An obstacle radar must look forward from below a drone's communications box. The box's flat underside has two M3 threads, 28 mm apart and 8 mm deep. The radar weighs 30 g and measures 44 x 28 x 14 mm; its back has two M3 threads, also 28 mm apart, at mid-height. That back face belongs 14 mm ahead of the box's thread line, with the radar's middle 42 mm below the underside. The rotors turn at up to 65 Hz and their blades pass at up to 130 Hz, which the mounting must not amplify. It hangs in the open. Volume is 200 a year.

With only 30 g to carry, vibration sets the thickness. I use an L of 4 mm 5052-H32, 44 mm wide like the radar. In 2 mm sheet, bending of the upright and the flange together would give about 47 N/mm at the radar, so it would ring near 190 Hz. That is above the 130 Hz blade passing, but too near it: at 130 Hz the radar would shake 1 / (1 - (130 / 190)²) = 1.9 times as hard as the box. Sheet of 1.5 mm would fall to about 120 Hz.

Sheet of 4 mm is eight times as stiff, about 380 N/mm, and rings near 500 Hz. That leaves 1 / (1 - (130 / 500)²) = 1.07, or about 7% of amplification at 130 Hz; no stiff bracket brings it quite to nothing. By the brief's wording that 7% is still a miss, so the buyer must be asked whether it may stand. The slot lowers the 500 Hz a little, so the piece needs a tap test.

Laser cutting, one bend and two drilled holes make the part. Sheet of 5052-H32 this thick needs an inside radius of one and a half thicknesses, 6 mm, and the short flange needs a die no wider than 25 mm. The bend ends 2.3 mm from the flange's holes and would pull them oval, so they are drilled after it. The slot is only an opening and can be cut before. The flange is 22 mm long with its two 3.4 mm holes 14 mm behind the radar's back face. The upright runs 56 mm down, to the radar's lower edge, and has two 3.4 mm holes at 42 mm. M3 x 10 screws go 6 mm into the box and the radar. An 18 x 9 mm slot lies above the radar. The piece is tumbled and black anodised.

The part in build123d (millimetres):

```python
"""Radar hanger. Drawn upside down: z runs down from the communications box's underside, and the radar lies at +y."""

from build123d import *

radar_w = 44
radar_h = 28
radar_drop = 42
radar_bolt = 14
bracket_t, hanger_flange, hanger_edge, hanger_window = 4, 22, 8, (-6, 19, 18, 9)  # 4 mm sheet rings far above the blade passing
CLEAR = {2: 2.4, 2.5: 2.9, 3: 3.4, 4: 4.5, 5: 5.5}
UP = (Align.CENTER, Align.CENTER, Align.MIN)


def holes(points, way, d, depth, mode=Mode.SUBTRACT):
    """Flat-ended holes that start at the points and run along way."""
    with Locations(*[Plane(origin=p, z_dir=way) for p in points]):
        Cylinder(d / 2, depth, align=UP, mode=mode)


def strip(middle, t, plane):
    """The section of sheet bent along a middle line, with an inside radius of one and a half thicknesses."""
    with BuildSketch(plane) as sketch:
        with BuildLine():
            FilletPolyline(*middle, radius=2 * t)
        trace(line_width=t)
    return sketch.sketch


hanger_line = [(-hanger_flange, bracket_t / 2), (-bracket_t / 2, bracket_t / 2), (-bracket_t / 2, radar_drop + radar_h / 2)]

with BuildPart() as hanger:
    extrude(strip(hanger_line, bracket_t, Plane.YZ), radar_w / 2, both=True)
    holes([(s * radar_bolt, hanger_edge - hanger_flange, 0) for s in (-1, 1)], (0, 0, 1), CLEAR[3], bracket_t)  # drilled after the bend
    holes([(s * radar_bolt, 0, radar_drop) for s in (-1, 1)], (0, -1, 0), CLEAR[3], bracket_t)
    with BuildSketch(Plane.XZ):
        with Locations(hanger_window[:2]):
            SlotOverall(*hanger_window[2:])
    extrude(amount=bracket_t, mode=Mode.SUBTRACT)

result = hanger.part
```
